This is half of a sealed motor unit for a toy robot; children should see the gears turn. Datum: output axis at x = y = 0, x toward the motor, seam at z = 0. This half covers the gears below it, within 50 × 30 mm centred on x = 10, y = 0, and down to z = −15, where the kit's rods lie.

- Output hub: 8.6 mm in diameter, reaches through the floor to z = −14.8.
- Steel spindles: 1.5 mm, down to z = −13.3, at (12.19, −5.4) and (12.45, 5.1). Their gears end at z = −12 and −8.6.
- A loose plate, 1.4 mm thick, is centred in the seam.
- Lead: 3.4 mm, leaves through the +y wall at x = 27.5, on the seam.
- The other half has a 1.2 mm wall with a step, 0.65 wide and 0.6 deep, along its inner edge. A ridge on the step's floor, 0.4 wide and 0.3 high, melts into this half's edge in welding.
- Rods have 7.8 mm holes on a 10 mm grid from the output axis.

Stall torque is 0.18 N m. Never opened again. 80,000 a year.

The case must be transparent, tough and weldable, so I choose smoke-tinted polycarbonate and ultrasonic welding. It is a cup of 49.8 × 29.8 × 14.9 mm with 1.2 mm walls. A lip, 0.55 mm thick and 0.6 high, stands on the seam and enters the other half's step to line up the weld.

Two bosses hold the spindles, with seats 0.01 mm tight. They end 0.15 mm under their gears and so set the end play. The output hub runs in an 8.8 mm hole in the floor. Four corner posts rise to 0.7 mm below the seam and carry the loose plate. A half-round notch in the wall lets the lead out.

Five pegs on the outside plug into the rods. Two of them stand 20 mm apart, one on each side of the output, so 0.18 N m loads them with only 9 N each. Several pegs also let the unit mount in more than one way.

The core forms the inside and the cavity forms the pegs, so the mould needs no slides.

The part in build123d (millimetres):

```python
"""Gear half. The half over the gears, with a boss for each spindle."""

import functools
from build123d import *

DRAFT = 0.6
HOLE_D, LEAD_IN = 7.8, 0.3
GRIP_L = 2.8  # the part of a seat or peg that has no draft
GRIP = 0.06
WIRE_GRIP = 0.01
PEG_D, PEG_L, PEG_BORE = HOLE_D + GRIP, 3.7, 5.4
RIB_CRUSH, RIB_R = 0.2, 0.6  # crush ribs on the pegs: tight by twice the moulding tolerance
CASE_L, CASE_W, CASE_HALF, CASE_R, CASE_WALL, CASE_MID = 49.8, 29.8, 14.9, 3, 1.2, 10
CASE_PEGS = [(-10, 0), (10, 0), (0, 10), (0, -10), (20, -10)]
CASE_POSTS = [(x, y) for x in (-12.2, 32.2) for y in (-12.2, 12.2)]
CASE_SLOTS, CASE_SLOT_L, CASE_SLOT_W, CASE_SLOT_DEEP = (0, 20), 4, 1.8, 0.2
LIP_H = 0.6
LIP_PLAY = 0.1
LEAD_X = 27.5
LEAD_HOLE = 3.6
SEAT_T = 1.4
FIRST_AT = (12.19, -5.4)
SECOND_AT = (12.45, 5.1)
FIRST_Z = (-12, -9.6)
SECOND_Z = (-8.6, -5.8)
END_PLAY = 0.15
SPINDLE_D = 1.5
SPINDLE_BOSS_D = 3.8
SPINDLE_SEAT = SPINDLE_D - WIRE_GRIP
HUB_D = 8.6
HUB_PLAY = 0.2


def facing(point, way):
    """A place whose z points along way."""
    return Location(Plane(origin=point, z_dir=way))


def turned(profile):
    """A solid of revolution about z, from (radius, z) corners."""
    with BuildPart() as solid:
        with BuildSketch(Plane.XZ):
            Polygon(*profile, align=None)
        revolve(axis=Axis.Z)
    return solid.part


def crush_ribs(low, high):
    """Four ribs along a peg, whose crests give way in the seat."""
    with BuildPart() as ribs:
        with BuildSketch(Plane.XY.offset(low)):
            with PolarLocations((HOLE_D + RIB_CRUSH) / 2 - RIB_R, 4, start_angle=45):
                Circle(RIB_R)
        extrude(amount=high - low)
    return ribs.part


@functools.cache
def kit_peg(root=0.4, ribbed=True):
    """A hollow peg, rising from a grid plane at z = 0. One that goes into polycarbonate has no ribs, which would craze the seat."""
    with BuildPart() as peg:
        add(turned([(0, -root), (PEG_D / 2, -root), (PEG_D / 2, GRIP_L), (PEG_D / 2 - LEAD_IN, PEG_L), (PEG_BORE / 2 + 0.05, PEG_L), (PEG_BORE / 2, 0), (0, 0)]))
        if ribbed:
            add(crush_ribs(-root, GRIP_L - 0.1))
    return peg.part


CASE_ROOM = (CASE_L - 2 * CASE_WALL, CASE_W - 2 * CASE_WALL, CASE_R - CASE_WALL)  # length, width, corner


def round_room(room, out):
    """The plan of a room, so far out into its wall."""
    length, width, corner = room
    with BuildSketch() as plan:
        RectangleRounded(length + 2 * out, width + 2 * out, corner + out)
    return plan.sketch


def weld_lip(room, wall):
    """The inner half of a wall, standing on the seam at z = 0."""
    with BuildPart() as lip:
        extrude(round_room(room, (wall - LIP_PLAY) / 2) - round_room(room, 0), amount=LIP_H)
    return lip.part


def case_room():
    """The inside of a case half, from the seam at z = 0."""
    with BuildPart() as room:
        with BuildSketch():
            with Locations((CASE_MID, 0)):
                RectangleRounded(*CASE_ROOM)
        extrude(amount=CASE_HALF - CASE_WALL, taper=DRAFT)
    return room.part


def case_half():
    """A cup on the seam at z = 0, with its pegs, the output's bearing and half the lead's hole."""
    with BuildPart() as half:
        with BuildSketch():
            with Locations((CASE_MID, 0)):
                RectangleRounded(CASE_L, CASE_W, CASE_R)
        extrude(amount=CASE_HALF, taper=DRAFT)
        fillet(half.edges().group_by(Axis.Z)[-1], 0.6)
        add(case_room(), mode=Mode.SUBTRACT)
        with BuildSketch(Plane.XY.offset(CASE_HALF - CASE_WALL)):  # corner posts hold the seat plate
            with Locations(*CASE_POSTS):
                RectangleRounded(3.4, 3.4, 1)
        extrude(amount=SEAT_T / 2 + CASE_WALL - CASE_HALF, taper=DRAFT)
        with Locations(*[(x, y, CASE_HALF + 0.1) for x, y in CASE_PEGS]):
            add(kit_peg())
        with Locations((0, 0, CASE_HALF)):
            Cylinder((HUB_D + HUB_PLAY) / 2, 4 * CASE_WALL, mode=Mode.SUBTRACT)
        with Locations(facing((LEAD_X, CASE_W / 2, 0), (0, 1, 0))):
            Cylinder(LEAD_HOLE / 2, 4 * CASE_WALL, mode=Mode.SUBTRACT)
    return half.part


def case_slots():
    """Two shallow slots at the seam of each long wall."""
    with BuildPart() as slots:
        with BuildSketch():
            with Locations(*[(x, way * CASE_W / 2) for x in CASE_SLOTS for way in (-1, 1)]):
                Rectangle(CASE_SLOT_L, 2 * CASE_SLOT_DEEP)
        extrude(amount=-CASE_SLOT_W, taper=3)
    return slots.part


floor = CASE_WALL - CASE_HALF
with BuildPart() as half:
    add(mirror(case_half(), about=Plane.XY, mode=Mode.PRIVATE))
    add(case_slots(), mode=Mode.SUBTRACT)
    with Locations((CASE_MID, 0)):
        add(weld_lip(CASE_ROOM, CASE_WALL))
    with Locations((LEAD_X, CASE_W / 2)):
        Box(LEAD_HOLE + 0.4, 4 * CASE_WALL, 2 * LIP_H, align=(Align.CENTER, Align.CENTER, Align.MIN), mode=Mode.SUBTRACT)
    for at, top in ((FIRST_AT, FIRST_Z[0] - END_PLAY), (SECOND_AT, SECOND_Z[0] - END_PLAY)):
        with BuildSketch(Plane.XY.offset(floor)):
            with Locations(at):
                Circle(SPINDLE_BOSS_D / 2)
        extrude(amount=top - floor, taper=DRAFT)
        with BuildSketch(Plane.XY.offset(floor)):
            with Locations(at):
                Circle(SPINDLE_SEAT / 2)
        extrude(amount=top - floor, mode=Mode.SUBTRACT)

result = half.part
```
